Design the cover over the rear rotor of a 67 g foam toy quadcopter; it also clamps the wing and carries the tail light. The datum is the middle of the rotors on the wing's underside, y aft, z up. Screws of 1.7 × 6 mm hold it from above at (0, -18), where it lies on another guard at z = 25.8, and at (0, 17), on a post ending at z = 24.7. Two more come from below at (±33.5, 51), heads at z = -2.2, and tie in the landing gear. The 53 mm propeller turns at (0, 51) in a 57 mm duct through the wing, its hub reaching z = 9.9. The light is a V-shaped board 0.8 mm thick, underside at z = 13.6, with 1.6 mm holes at (0, 84.5) and (±23.2, 73.6) and LEDs shining outward from its top. Expect tail-first crashes; make 100,000 a year.

Polypropylene suits a cage that must flex in a crash, and it can be staked. The part is injection moulded, with a 1.1 mm shell parted along its middle.

Over the duct, two rings of 10 and 22.3 mm radius and short spokes, all 1.3 mm wide, cover the blades while leaving most of the area to the air. The spine has to span the whole duct, so a keel about 1.7 mm wide brings it to 4.5 mm deep. The keel still passes about 8.5 mm above the hub. Spine screw heads sit in counterbores.

Bosses 3.6 mm across at the foot run down to z = 0 for the gear screws. The light board goes on three 1.4 mm studs, which are moulded straight and then staked to 2.6 mm heads. A lip along the V shields the board's edge and is open at each LED.

CAD program (build123d, mm):

```python
"""Tail guard. As it is once the light board is staked to it; from the mould its studs are straight."""

import functools
import math
from build123d import *

ROTOR_Y = 51
POST_Y = (-18, 17)  # the two spine screws
POST_TOP = 24.7
NOSE_GEAR_Y = -84.5
LUG_X = 33.5  # lugs of the rear cage, with the rear gear under them
SCREW_D, SCREW_L, SCREW_HEAD_D, SCREW_HEAD_H = SCREW = (1.7, 6, 3.2, 1.4)
PILOT_D, PILOT_L, CLEAR_D, BOSS_D = 1.3, 4.6, 2.0, 3.6
TAIL_Y = 97
CHORD_STATIONS = (0, 0.06, 0.15, 0.32, 0.6, 1)
WING_ROWS = [
    (0, -107, 101, (3.2, 4.6, 6.8, 11.4, 15.8, 14.0)),
    (44, -61, 91, (3.3, 6.8, 10.0, 13.2, 15.5, 12.8)),
    (92, -11, 78, (3.0, 5.8, 9.0, 12.1, 13.4, 11.8)),
    (128, 22, 78, (3.0, 5.1, 7.8, 10.6, 12.1, 11.4)),
    (164, 55, 85, (3.0, 4.5, 6.4, 8.9, 10.4, 10.4)),
]
HUMP_ROWS = [(-78, 9, 11.4), (-69, 14.2, 15), (-59, 18.3, 18), (-49, 21.4, 20.5), (-38, 24.0, 23.5), (-28, 25.8, 25.5), (-18, 27.0, 26.5), (-6, 27.5, 26.5), (6, 27.2, 26.5), (17, 26.3, 26.5), (27, 24.4, 26.5), (35, 20.5, 26)]
GUARD_T, GUARD_PROUD = 1.1, 0.5
GUARD_SUNK = GUARD_PROUD - GUARD_T
RIM_IN, RIM_OUT = 28.2, 30.9
BAR_W = 1.3
SPINE_ROWS = [(-85, 4.2, 3), (-78, 10.4, 2.8), (-69, 15.5, 2.6), (-59, 19.6, 2.4), (-49, 22.7, 2.2), (-38, 25.3, 1.9), (-28, 27.1, 1.5), (-18, 28.3, 1.1), (-6, 28.8, 1), (6, 28.5, 1), (17, 27.7, 1), (29, 26.1, 1.1), (40, 24.6, 1.2), (51, 23, 1.2), (62, 21.4, 1.2), (73, 19.8, 1.2), (84, 17.2, 1.2)]
SPINE_LOFT_W = 6
SPINE_W = (7.4, 9.4, 6, 5.4)  # at the nose, over the hump, just inside the rear rim, at the tail
DIMPLE_D, DIMPLE_DEPTH = 1.3, 0.2
TAIL_DIMPLES = (0, 45, 81)
KEEL_Y, KEEL_W, KEEL_DEPTH = (24, 79.5), 2, 4.5  # under the spine where it spans the rear duct
LAP_Z = 25.8
REAR_EYE_D = 5.4  # on the rear post
HEAD_SEAT = (26.8, 26.2)  # of the two spine screws
DECK_TOP, DECK_RAMP = 17.6, (39.5, 43.5)
DOME_TOP, DOME_SLOPE, DOME_FALL = 21.7, 0.14, 3.6  # the fall is 30 mm from the middle
RING_R = (10, 22.3)
LUG_D = 4.6
LATTICE_END = (28.8, 73)
LATTICE_WINDOWS = [[(3, 82.7), (6.6, 85.4), (7.2, 81.5)], [(8.5, 81.2), (9.8, 84.1), (15.8, 78.9), (15, 78)], [(16.9, 76.4), (17.9, 77.4), (23.3, 72.8), (22.3, 71.7)]]
LATTICE_RIB, LATTICE_RIB_W, LATTICE_RIB_H = [(26.4, 73), (24, 69.2)], 2, 1.3  # the raised rib at each end
LIGHT_SEAT = 13.6
LIGHT_T = 0.8
LIGHT_W = 4
LIGHT_INSET = 1.1
TAIL_SWEEP = math.degrees(math.atan2(TAIL_Y - LATTICE_END[1], LATTICE_END[0]))
LED_FIRST, LED_PITCH, LED_COUNT, LED_INSET = 10, 8.5, 7, LIGHT_INSET + 1.3
LED_SIZE = (3, 2, 1)
STUD_AT = 32.8
STUD_Y = 84.5
STUD_D = 1.4
STUD_HEAD = (2.6, 0.6)
DRAFT = 0.7
GEAR_SEAT = -2.2  # under the heads of the gear's screws
GEAR_AT = {"nose": (0, NOSE_GEAR_Y), "left": (LUG_X, ROTOR_Y), "right": (-LUG_X, ROTOR_Y)}
STANDING = (Align.CENTER, Align.CENTER, Align.MIN)
HANGING = (Align.CENTER, Align.CENTER, Align.MAX)


def both_sides(half):
    """A closed outline from its +x half."""
    return [*half, *[(-x, y) for x, y in reversed(half) if x > 0]]


def mirrored(points):
    return [points, [(-x, y) for x, y in reversed(points)]]


def stroke(a, b, width):
    """A bar with round ends from a to b."""
    with BuildSketch() as bar:
        with Locations(((a[0] + b[0]) / 2, (a[1] + b[1]) / 2)):
            SlotCenterToCenter(math.dist(a, b), width, rotation=math.degrees(math.atan2(b[1] - a[1], b[0] - a[0])))
    return bar.sketch


def closed(curve, floor):
    """The curve, closed by lines down to a floor."""
    a, b = curve @ 0, curve @ 1
    corners = [b, Vector(b.X, b.Y, floor), Vector(a.X, a.Y, floor), a]
    return Wire([curve, *(Edge.make_line(p, q) for p, q in zip(corners, corners[1:]))])


def arch(y, crest, half, foot):
    """A parabola across the craft."""
    return Edge.make_bezier((-half, y, foot), (0, y, 2 * crest - foot), (half, y, foot))


def column(sketch, z0=-2, z1=34):
    with BuildPart() as part:
        with BuildSketch(Plane.XY.offset(z0)):
            add(sketch)
        extrude(amount=z1 - z0)
    return part.part


def lean(height, angle=DRAFT):
    return abs(height) * math.tan(math.radians(angle))


def pin(at, z0, d0, z1, d1):
    """A tapered round from z0 up to z1."""
    return Solid.make_cone(d0 / 2, d1 / 2, z1 - z0, Plane((*at, z0)))


def wedge(lower, upper):
    """A block between two rectangles, each (x0, x1, y0, y1, z)."""
    return Solid.make_loft([Wire.make_polygon([(x0, y0, z), (x1, y0, z), (x1, y1, z), (x0, y1, z)]) for x0, x1, y0, y1, z in (lower, upper)], ruled=True)


def tail_edge(side, along, inset):
    """A point by the tail's V, measured from its tip."""
    a = math.radians(TAIL_SWEEP)
    return (side * (along * math.cos(a) - inset * math.sin(a)), TAIL_Y - along * math.sin(a) - inset * math.cos(a))


LED_PLACES = [(0, TAIL_Y - 4.6, 0) if k == 0 else (*tail_edge(math.copysign(1, k), LED_FIRST + (abs(k) - 1) * LED_PITCH, LED_INSET), -math.copysign(TAIL_SWEEP, k)) for k in range(-(LED_COUNT // 2), LED_COUNT // 2 + 1)]
LIGHT_STUDS = [(0, STUD_Y), *[tail_edge(side, STUD_AT, LIGHT_INSET + LIGHT_W / 2) for side in (-1, 1)]]


@functools.cache
def aerofoil(rise):
    """The wing's top over a deep floor, larger than the plan."""
    sections = [closed(Edge.make_spline([Vector(x, y0 + f * (y1 - y0), z + rise) for f, z in zip(CHORD_STATIONS, heights)], parameters=list(CHORD_STATIONS)), -6) for x, y0, y1, heights in WING_ROWS]
    with BuildPart() as part:
        add(Solid.make_loft(sections))
        mirror(about=Plane.YZ)
    return part.part


@functools.cache
def hump(rise):
    return Solid.make_loft([closed(arch(y, crest + rise, half + 1.4 * rise, 0), -3) for y, crest, half in HUMP_ROWS])


@functools.cache
def spine(rise=0):
    return Solid.make_loft([closed(arch(y, crown + rise, SPINE_LOFT_W, crown + rise - fall), -4) for y, crown, fall in SPINE_ROWS])


def deck(rise):
    """The level on which the lugs and the lattice lie."""
    top, (foot, edge) = DECK_TOP + rise - GUARD_PROUD, (y - (rise - GUARD_PROUD) / 2 for y in DECK_RAMP)
    with BuildPart() as part:
        with BuildSketch(Plane.YZ):
            Polygon((foot, -3), (TAIL_Y + 12, -3), (TAIL_Y + 12, top), (edge, top), (foot, top - 4), align=None)
        extrude(amount=55, both=True)
    return part.part


@functools.cache
def tail_form(rise):
    """Wing, hump, tail deck and the dome of the rear cage, raised by rise."""
    lift = rise - GUARD_PROUD
    with BuildPart() as dome:
        add(Solid.make_loft([closed(arch(ROTOR_Y + dy, z, 30, z - DOME_FALL), 4) for dy in (-32, 32) for z in [DOME_TOP + lift - DOME_SLOPE * dy]], ruled=True))
        with Locations((0, ROTOR_Y, 12)):
            Cone(29.6 + 1.1 * lift, 22.3 + 1.1 * lift, 16, align=STANDING, mode=Mode.INTERSECT, rotation=(0, 0, 20))
    with BuildPart() as part:
        add(deck(rise))
        add(aerofoil(rise))
        add(hump(rise))
        add(dome.part)
    return part.part


def tail_spine_plan(gap=0):
    front, wide, neck, narrow = (w / 2 + gap for w in SPINE_W)
    with BuildSketch() as plan:
        Polygon(*both_sides([(0, POST_Y[0]), (wide, POST_Y[0]), (wide, 19), (neck, 27), (narrow, 79), (narrow / 2, 83.5), (0, 83.5)]), align=None)
        with Locations((0, POST_Y[0])):
            Circle(wide)
    return plan.sketch


def tail_footprint(gap):
    """Rear rim and lugs, as they lie on the foam."""
    with BuildSketch() as plan:
        with Locations((0, ROTOR_Y)):
            Circle(RIM_OUT + gap)
            SlotCenterToCenter(2 * LUG_X, LUG_D + 2 * gap)
        fillet([v for v in plan.vertices() if abs(abs(v.Y - ROTOR_Y) - LUG_D / 2 - gap) < 0.01 and abs(v.X) < LUG_X - 1], 2 - gap)
    return plan.sketch


def lattice_plan(gap):
    x, y = LATTICE_END
    with BuildSketch() as plan:
        Polygon(*both_sides([(0, 66), (x - 4 + gap, 66), (x + gap, y + gap), (0, TAIL_Y + 2 * gap)]), align=None)
        fillet(plan.vertices().sort_by(Axis.Y)[-1], 3)
    return plan.sketch


def dimples(places):
    return [pin((0, y), 8, DIMPLE_D - 0.6, 32, DIMPLE_D + 0.2).cut(spine(-DIMPLE_DEPTH)) for y in places]


def pilot(at, mouth, end, d=PILOT_D):
    """The hole of a thread-forming screw: a lead-in, a length with draft and a tapered tip."""
    way = math.copysign(1, end - mouth)
    with BuildPart() as hole:
        with BuildSketch(Plane.XZ):
            r, length = d / 2, min(PILOT_L, abs(end - mouth) - 0.5)
            Polygon((0, mouth), (r + 0.3, mouth), (r + lean(length), mouth + way * 0.3), (r, mouth + way * length), (r - 0.15, end), (0, end), align=None)
        revolve(axis=Axis.Z)
    return hole.part.translate((*at, 0))


def tail_lip(width):
    """A strip along the tail's V, open at each LED."""
    with BuildSketch() as lip:
        add(lattice_plan(-0.1))
        with Locations((0, -width / math.cos(math.radians(TAIL_SWEEP)))):
            add(lattice_plan(-0.1), mode=Mode.SUBTRACT)
        with Locations((0, LATTICE_END[1])):
            Rectangle(80, 40, align=(Align.CENTER, Align.MAX), mode=Mode.SUBTRACT)
        with Locations(*[Location((x, y), turn) for x, y, turn in LED_PLACES]):
            Rectangle(LED_SIZE[0] + 1, 10, mode=Mode.SUBTRACT)
    return lip.sketch


staked = True

with BuildSketch() as plan:
    add(tail_footprint(0))
    add(lattice_plan(0))
    for window in LATTICE_WINDOWS:
        for points in mirrored(window):
            with BuildSketch(mode=Mode.SUBTRACT) as hole:
                Polygon(*points, align=None)
                fillet(hole.vertices(), 0.4)
    with Locations((0, ROTOR_Y)):
        Circle(RIM_IN, mode=Mode.SUBTRACT)
        for r in reversed(RING_R):
            Circle(r + BAR_W / 2)
            Circle(r - BAR_W / 2, mode=Mode.SUBTRACT)
        with PolarLocations((RING_R[0] + RIM_IN + 1) / 2, 2):
            Rectangle(RIM_IN + 1 - RING_R[0], BAR_W)
with BuildPart() as cage:
    add(column(plan.sketch, 8))
    low, high = BAR_W / 2 + lean(10), BAR_W / 2 - lean(10)
    with Locations((0, ROTOR_Y, DECK_TOP)), PolarLocations(0, 4, 45):  # short spokes
        add(wedge((RING_R[1], RIM_IN + 1, -low, low, -9), (RING_R[1], RIM_IN + 1, -high, high, 11)))
underside = DECK_TOP - GUARD_T
with BuildPart() as guard:
    add(tail_form(GUARD_PROUD))
    add(cage.part, mode=Mode.INTERSECT)
    add(column(tail_spine_plan(), 8).intersect(spine()))
    add(tail_form(GUARD_SUNK), mode=Mode.SUBTRACT)
    add(wedge((-KEEL_W / 2 + 0.3, KEEL_W / 2 - 0.3, *KEEL_Y, 8), (-KEEL_W / 2, KEEL_W / 2, *KEEL_Y, 30)).intersect(spine(-0.5)).solid().cut(spine(-KEEL_DEPTH)))
    add(dimples(TAIL_DIMPLES), mode=Mode.SUBTRACT)
    with BuildSketch(Plane.XY.offset(DECK_TOP - 0.3)):
        for rib in mirrored(LATTICE_RIB):
            add(stroke(*rib, LATTICE_RIB_W))
    extrude(amount=LATTICE_RIB_H + 0.3, taper=8)
    # Sunk spine screws
    add(pin((0, POST_Y[0]), LAP_Z, SPINE_W[1] - 0.3, LAP_Z + 1.5, SPINE_W[1] - 0.2))
    add(pin((0, POST_Y[1]), POST_TOP, REAR_EYE_D, POST_TOP + 2, REAR_EYE_D + 0.2))
    for y, seat in zip(POST_Y, HEAD_SEAT):
        with Locations((0, y, seat + 3)):
            CounterBoreHole(CLEAR_D / 2, SCREW_HEAD_D / 2 + 0.2, 3, 6)
    # Bosses under the lugs, to which the rear gear sockets are screwed
    for name in ("left", "right"):
        add(pin(GEAR_AT[name], 0, BOSS_D, underside + 0.3, BOSS_D + 0.4))
        add(pilot(GEAR_AT[name], 0, GEAR_SEAT + SCREW_L + 2), mode=Mode.SUBTRACT)
    # The light board lies against a lip, behind a bumper, on three studs
    add(column(tail_lip(LIGHT_INSET + 0.5), LIGHT_SEAT + LIGHT_T, underside + 0.3))
    add(column(tail_lip(LIGHT_INSET - 0.25), LIGHT_SEAT, LIGHT_SEAT + LIGHT_T))
    head_d, head_h = STUD_HEAD
    for at in LIGHT_STUDS:
        add(pin(at, LIGHT_SEAT + LIGHT_T, STUD_D + 0.8, underside + 0.3, STUD_D + 0.9))
        with Locations((*at, LIGHT_SEAT + LIGHT_T)):
            Cylinder(STUD_D / 2, LIGHT_T + (0 if staked else head_h * (head_d / STUD_D) ** 2), align=HANGING)
        if staked:
            with Locations((*at, LIGHT_SEAT)):
                Cylinder(head_d / 2, head_h, align=HANGING)

result = guard.part
```
